This is the floor of a benchtop chiller of 32 kg, plus 5.3 kg of coolant. Origin: middle of the underside; x right, y rearward, in mm.

- Four feet: M4, (±89.5, ±197).
- Four corner posts: outer faces x ±107.2, ends y -200 and 208.8. Rivets of 3.2, 15 up, 11 and 23 from each end.
- Compressor, 11.6 kg: M6 studs, x ±50.8, y -12.5 and 152.5.
- Condenser: M4 from below, x ±68, y -175 and -125.
- Side panels: M4 from below, x ±97, y -125, 0 and 125.
- Capacitor: M8, (-83, 172). Drier clip: M4 stud, (73, 26). Five M4 earth studs.
- Lift-out grille: stands on the front edge, y -223; two hooks 16 wide drop in at (±50, -212).
- Rear panel: 185 wide, inner face y 208.8. Water running down it must drip outside.
- Room between side panels: 223 wide.
- 1,000 a year; condensation and spills.

The floor carries 37.3 kg, which is 37.3 × 9.81 / 4 = 91 N per foot on average, and locates nearly everything in the lower storey. I laser-cut it from 2.28 mm DC01 steel, fold it and powder-coat it, with the earth points masked.

A 24 mm flange along each side stiffens the floor and gives the post rivets an upright face. The flanges end level with the posts. Just beyond them the edge is relieved by 6 mm, so each fold runs out into free air, and the floor continues to y -223 to carry the grille.

At the rear, a cut-back 186 mm wide stops 0.3 mm short of the panel's inner face. The panel can then hang over the edge, and water drips off outside.

Feet and side panels screw into pressed nuts, because nobody can hold a loose nut under the machinery. The condenser's holes are 5 mm for M4, to take up its tolerances. The grille's hooks drop into slots of 17 × 3.2 mm.

The model, in CadQuery:

```python
"""Base."""

import cadquery as cq

PANEL_T = 1.21
BASE_T = 2.28
CLEAR_M8 = 8.5
WIDE_M4 = 5
STUD_D = 4
MOUNT_STUD_D = 6
CLINCH_HOLE = 5.4
RIVET_HOLE = 3.3
DEPTH = 450
END_Y = DEPTH / 2 - 2
FOOT_H, FOOT_X, FOOT_Y = 16, 89.5, 197
BASE_X, BASE_FLANGE, BASE_TOE, BASE_RELIEF = 109.5, 24, 10, 6
SIDE_SCREW_X, SIDE_SCREW_YS = 97, (-125, 0, 125)
REAR_X = 92.5
REAR_Y = 210
POST_FRONT = -200
POST_REAR = REAR_Y - PANEL_T
RIVET_STEPS = (11, 23)
RIVET_YS = [POST_FRONT + s for s in RIVET_STEPS] + [POST_REAR - s for s in RIVET_STEPS]
BASE_RIVET_Z = FOOT_H + 15
GRILLE_DEPTH = 12
TAB_X = 50
TAB_W = 16
TAB_SLOT = 3.2
CONDENSER_SCREW_X, CONDENSER_SCREW_YS = 68, (-175, -125)
COMPRESSOR_Y = 70
MOUNT_X = 50.8
MOUNT_Y = 82.5
MOUNTS = [(x, y) for x in (-MOUNT_X, MOUNT_X) for y in (-MOUNT_Y, MOUNT_Y)]
CAPACITOR = (-83, 172)
DRIER_STUD = (73, 26)
PANEL_PLAY = 0.3
BASE_EARTHS = [(74, 164), (72, 192), (97, 164), (-20, 196), (-92, -72)]
FEET = [(x, y) for x in (-FOOT_X, FOOT_X) for y in (-FOOT_Y, FOOT_Y)]
SIDE_SCREWS = [(x, y) for x in (-SIDE_SCREW_X, SIDE_SCREW_X) for y in SIDE_SCREW_YS]
CONDENSER_SCREWS = [(x, y) for x in (-CONDENSER_SCREW_X, CONDENSER_SCREW_X) for y in CONDENSER_SCREW_YS]


def trough(half_width, bottom, radius):
    """A block up to the flange tops, with its two long bottom edges rounded."""
    return (
        cq.Workplane("XY")
        .box(2 * half_width, POST_REAR - POST_FRONT, BASE_FLANGE - bottom, centered=(True, True, False))
        .edges("|Y and <Z")
        .fillet(radius)
        .translate((0, (POST_FRONT + POST_REAR) / 2, bottom))
    )


tray = trough(BASE_X, 0, 2 * BASE_T).cut(trough(BASE_X - BASE_T, BASE_T, BASE_T))
floor = cq.Workplane("XY").rect(2 * (BASE_X - BASE_RELIEF), 2 * END_Y).extrude(BASE_T)
toes = (
    cq.Workplane("XY")
    .pushPoints([(0, s * (END_Y - BASE_TOE / 2)) for s in (-1, 1)])
    .rect(2 * BASE_X, BASE_TOE)
    .extrude(BASE_T)
    .edges("|Z")
    .fillet(1)
)

# the rear panel laps this edge
rear_notch = (
    cq.Workplane("XY")
    .center(0, END_Y)
    .rect(2 * REAR_X + 1, 2 * (END_Y - POST_REAR + PANEL_PLAY))
    .extrude(3, both=True)
)

# slots for the grille's tabs
tab_slots = (
    cq.Workplane("XY")
    .workplane(offset=-3)
    .pushPoints([(x, GRILLE_DEPTH - 1.25 - END_Y) for x in (-TAB_X, TAB_X)])
    .rect(TAB_W + 1, TAB_SLOT)
    .extrude(6)
    .edges("|Z")
    .fillet(0.5)
)

base = tray.union(floor).union(toes).cut(rear_notch).cut(tab_slots)

for points, diameter in (
    (FEET + SIDE_SCREWS, CLINCH_HOLE),
    (CONDENSER_SCREWS, WIDE_M4),
    ([(x, COMPRESSOR_Y + y) for x, y in MOUNTS], MOUNT_STUD_D),
    ([*BASE_EARTHS, DRIER_STUD], STUD_D),
    ([CAPACITOR], CLEAR_M8),
):
    base = base.cut(
        cq.Workplane("XY").pushPoints(points).circle(diameter / 2).extrude(3, both=True)
    )

rivet_holes = (
    cq.Workplane("YZ")
    .pushPoints([(y, BASE_RIVET_Z - FOOT_H) for y in RIVET_YS])
    .circle(RIVET_HOLE / 2)
    .extrude(BASE_X + 1, both=True)
)

result = base.cut(rivet_holes)
```
